This part sits under the ceiling of a wafer shipping box and presses 25 upright ring frames onto their seats.

- Datum: ceiling underside, measured down; x = y = 0 at its centre.
- Frame tops: flats 107 mm long in x, 1.2 to 2.6 mm thick, 6.35 mm pitch in y. Steel ones, 1.2 mm thick, lie 15.5 mm down in the middle and 16.5 mm at the ends; 2.6 mm ones stand 0.7 mm higher in their vee seats. They lean up to 0.8 mm. In a full box, bowing adds about 2 mm.
- Hold each steel frame with about 1 to 2 N, whether the box has one or 25. With the box not bowed, stop a jolted steel frame before it rises 4.4 mm, and a 2.6 mm one before 3.7 mm.
- Ceiling: clear to x ±47; end walls at y ±96.8, with a 1 mm corner radius.
- Two ceiling hooks at x = 0: inner faces y ±92, 12 mm wide, 1.4 mm thick, 7.5 mm deep, with a 0.3 mm barb 4.5 mm down.
- Comes out by hand for washing at 60 °C. Transport from -10 °C.
- Yearly need: 30,000.

Because bowing takes about 2 mm, the grip must be soft over a long travel. Each frame gets its own L-shaped finger, moulded in PP, which springs back and stands the wash. A jaw meets a middle steel frame 4.5 mm before the box is shut.

Fingers come from right and left in turn, so each can be 10 mm wide at a 6.35 mm pitch. The leg is 1.6 mm thick and the arm thins toward the jaw, which spreads the bending. Each vee jaw opens to 6.2 mm and gathers a steel frame 2.5 mm off line. The finger's heel stops a jolted steel frame after 3 to 4 mm, and a 2.6 mm one 0.7 mm sooner.

A spine and stays bear on the ceiling, so the fingers can't twist the sides. The openings between them let the mould's core reach each finger, without slides.

The flange's corners reach y 95.5 and locate it between the end walls. At each end a 1.5 mm bow springs over the hook's barb, with an ear on either side.

The part in CadQuery (millimetres):

```python
"""Cushion. Z runs up from the underside of the box, so the ceiling's underside is at z = 306. The lugs are the ceiling's hooks."""

from math import radians, tan
import cadquery as cq

WIDTH = 288
HEIGHT = 309
WALL = 2
DRAFT = 1
DECK = 3  # floor and roof, which bear the frames' weight and the cushion's push
LEAN = tan(radians(DRAFT))
BURY = WALL / 2  # the end walls stop this far inside the flange's long edges
PLAY = 0.3
SLOTS, PITCH = 25, 6.35
SLOT_Y = [(k - SLOTS // 2) * PITCH for k in range(SLOTS)]
FRAME_FLATS = 276
FRAME_SEAT = 14.5
FRAME_TOP = FRAME_SEAT + FRAME_FLATS
FRAME_T = 1.2
VEE_FLAT = 0.6  # seats and fingers grip a frame's edge in 90 degree vees
VEE_SINK = (FRAME_T - VEE_FLAT) / 2
RIB_TIP = 0.8
RIB_ROOT = 1.5
RIB_LAND = 0.5
CUSHION_TOP, FLANGE_X, FLANGE_Y = HEIGHT - DECK, 28, 95.5
TRAY_X, TRAY_Y, TRAY_Z, TRAY_R, TRAY_DRAFT = 24, 84, 291, 3, 3
TRAY_LEAN = tan(radians(TRAY_DRAFT))
NOSE_X, NOSE_TIP_X, NOSE_Z, WING_Z = 9.5, 3.5, 281, 296
SKIN, PRELOAD = 1.5, 4.5  # a finger takes half of PRELOAD in a full box, and nearly all on a lone frame
STROKE = 3  # a jolted frame rises until its finger's heel stops it, short of the lid
FINGER_X, FINGER_W, FINGER_TOP, FINGER_R = 4, 10, 302, 1.1
LEG_X, FINGER_T, ARM_TAPER, CROOK_R = 27, 1.6, 0.9, 3  # the arm thins toward its jaw, so that it bends all along
FINGER_Z, HEEL_Z = FRAME_TOP + VEE_SINK - PRELOAD, FRAME_TOP + STROKE
FINGER_SLOPE = (HEEL_Z - FINGER_Z) / (LEG_X - (CUSHION_TOP - HEEL_Z) * TRAY_LEAN - FINGER_X)
JAW_L, JAW_MOUTH = 1.5, 6.2
SPINE_Z, STAY_T = 298.5, 1.6
LUG_Y = 92
LUG_W = 12
LUG_T = 1.4
BOW_Y, BOW_W, BOW_H, BOW_GRIP = 87, 40, 4.5, 0.3  # the bows are drawn free, BOW_GRIP into the lugs
FINGERS = [cq.Location((0, y, 0), (0, 0, 1), 180 * (k % 2)) for k, y in enumerate(SLOT_Y)]
STAYS = [((k % 2 - 0.5) * LEG_X, y) for k, y in enumerate(SLOT_Y)]


def mirrored(half):
    """The corners of a symmetric outline, from those of its right half."""
    return [*half, *[(-x, y) for x, y in reversed(half) if x]]


def rounded(width, height, radius):
    """A rectangle with rounded corners."""
    return cq.Sketch().rect(width, height).vertices().fillet(radius)


def rib(body, tip_z, root_t=RIB_ROOT, tip_t=RIB_TIP):
    """A body cut down to a rib, which thins from the cushion's top to the height tip_z."""
    wedge = (
        cq.Workplane("YZ")
        .polyline([(-root_t / 2, CUSHION_TOP), (-tip_t / 2, tip_z), (tip_t / 2, tip_z), (root_t / 2, CUSHION_TOP)])
        .close()
        .extrude(WIDTH, both=True)
    )
    return body.intersect(wedge)


def channel(inset):
    """The cushion's channel, two sides and a V floor, or with inset = FINGER_T the room in it."""
    side = [(LEG_X - (CUSHION_TOP - z) * TRAY_LEAN, z) for z in (HEEL_Z, HEIGHT)]
    taper, radius = (ARM_TAPER, CROOK_R) if inset else (0, TRAY_R)
    section = (
        cq.Workplane("XZ")
        .polyline(mirrored([(0, FINGER_Z - FINGER_X * FINGER_SLOPE - taper), *side]))
        .close()
    )
    if inset:
        section = section.offset2D(-inset, "intersection")
    return section.extrude(TRAY_Y, both=True).edges("|Y").edges("not (<Z or >Z)").fillet(radius)


def window():
    """The opening in the cushion's flange, down to the underside of spine and stays."""
    opening = (
        cq.Workplane("XZ")
        .polyline(mirrored([(FINGER_X, SPINE_Z), (LEG_X - TRAY_R, FINGER_TOP), (LEG_X, FINGER_TOP), (LEG_X, CUSHION_TOP)]))
        .close()
        .extrude(TRAY_Y, both=True)
        .intersect(channel(FINGER_T))
    )
    length = 2 * (TRAY_Y - SKIN)
    return rib(opening, SPINE_Z, length, length - 2 * (CUSHION_TOP - SPINE_Z) * TRAY_LEAN)


def finger():
    """A spring finger with a vee jaw. Its leg bends as well as its arm, and the jaw swings clear of the opposite ones."""
    jaw_z = FINGER_Z - (JAW_MOUTH - VEE_FLAT) / 2
    half = cq.Workplane(origin=(FINGER_X, 0, 0)).box(LEG_X, WIDTH, CUSHION_TOP, centered=(False, True, False))
    leaf = channel(0).cut(channel(FINGER_T)).intersect(half)
    leaf = rib(leaf, NOSE_Z, FINGER_W, FINGER_W - 2 * (CUSHION_TOP - NOSE_Z) * LEAN)

    vee = (
        cq.Workplane("YZ", origin=(FINGER_X, 0, 0))
        .polyline(mirrored([(VEE_FLAT / 2, FINGER_Z), (JAW_MOUTH / 2, jaw_z), (JAW_MOUTH / 2 + RIB_LAND, jaw_z),
                            (JAW_MOUTH / 2 + RIB_TIP, FINGER_Z + SKIN / 2)]))
        .close()
    )
    jaw = cq.Solid.extrudeLinear(cq.Face.makeFromWires(vee.val()), cq.Vector(1, 0, FINGER_SLOPE) * (2 * JAW_L))
    inset = (FINGER_Z + SKIN - jaw_z) * TRAY_LEAN
    ends = (
        cq.Workplane("XZ")
        .polyline([(FINGER_X, FINGER_Z + SKIN), (FINGER_X + inset, jaw_z),
                   (FINGER_X + JAW_L - inset, jaw_z), (FINGER_X + JAW_L, FINGER_Z + SKIN)])
        .close()
        .extrude(FINGER_W, both=True)
    )
    return leaf.union(cq.Workplane(obj=jaw).intersect(ends))


ladder = (
    cq.Workplane(origin=(0, 0, SPINE_Z))
    .rect(STAY_T, 2 * TRAY_Y)
    .extrude(CUSHION_TOP - SPINE_Z, taper=DRAFT)
    .union(
        cq.Workplane(origin=(0, 0, SPINE_Z))
        .pushPoints(STAYS)
        .rect(LEG_X, STAY_T)
        .extrude(CUSHION_TOP - SPINE_Z, taper=DRAFT)
    )
)

down = cq.Plane(origin=(0, 0, CUSHION_TOP), xDir=(1, 0, 0), normal=(0, 0, -1))
bows = (
    cq.Workplane(down)
    .placeSketch(rounded(BOW_W, 2 * (LUG_Y + BOW_GRIP), TRAY_R))
    .extrude(BOW_H, taper=DRAFT)
    .union(
        cq.Workplane(down)
        .rarray(LUG_W + PLAY + SKIN, 2 * LUG_Y + LUG_T, 2, 2)
        .rect(SKIN, 2 * LUG_T)
        .extrude(BOW_H, taper=DRAFT)
    )
    .cut(
        cq.Workplane(down)
        .placeSketch(rounded(BOW_W - 2 * SKIN, 2 * (LUG_Y + BOW_GRIP - SKIN), TRAY_R - SKIN))
        .extrude(BOW_H, taper=-DRAFT)
    )
    .cut(cq.Workplane(down).rect(BOW_W, 2 * TRAY_Y).extrude(BOW_H))
)

side = [(TRAY_X - (WING_Z - z) * TRAY_LEAN, z) for z in (TRAY_Z, WING_Z)]
end = (
    cq.Workplane("XZ")
    .polyline(mirrored([(NOSE_TIP_X, NOSE_Z), (NOSE_X, TRAY_Z), *side, (FLANGE_X - BURY, CUSHION_TOP)]))
    .close()
    .extrude(RIB_ROOT, both=True)
    .edges("|Y")
    .filter(lambda e: e.Center().z < (TRAY_Z + WING_Z) / 2)
    .fillet(TRAY_R)
)
end = rib(end, NOSE_Z)

# The channel's sides run through above the fingers, and thicken toward the flange
cushion = (
    cq.Workplane("XZ")
    .polyline(mirrored([(LEG_X - (CUSHION_TOP - FINGER_TOP) * TRAY_LEAN, FINGER_TOP), (FLANGE_X, CUSHION_TOP - SKIN)]))
    .close()
    .extrude(TRAY_Y, both=True)
)

# Flange, whose corners locate it between the lid's front and rear
flange = (
    cq.Workplane(down)
    .rect(2 * FLANGE_X, 2 * FLANGE_Y)
    .extrude(SKIN)
    .edges("|Z")
    .fillet(TRAY_R)
    .cut(
        cq.Workplane(down)
        .pushPoints([(0, -FLANGE_Y), (0, FLANGE_Y)])
        .rect(BOW_W + 2 * SKIN, 2 * (FLANGE_Y - BOW_Y))
        .extrude(SKIN)
    )
)
cushion = cushion.union(flange)

# A sprung bow at each end snaps over a lug, which its two ears hold sideways
cushion = cushion.union(bows)

# A spine and a stay opposite each finger bear on the roof, so that the fingers can't twist the sides
opening = window()
cushion = cushion.cut(opening).union(opening.intersect(ladder))

# End walls with their noses
cushion = cushion.union(end.translate((0, -TRAY_Y, 0))).union(end.translate((0, TRAY_Y, 0)))

# One finger a slot, from right and left in turn, with rounded roots
spring = finger().val()
cushion = cushion.union(cq.Workplane().newObject([spring.moved(place) for place in FINGERS]))
cushion = (
    cushion.edges("|X")
    .filter(lambda e: abs(e.Center().z - FINGER_TOP) < PLAY)
    .filter(lambda e: abs(e.Center().x) > LEG_X - FINGER_T and abs(e.Center().y) < TRAY_Y - WALL)
    .fillet(FINGER_R)
)

result = cushion
```
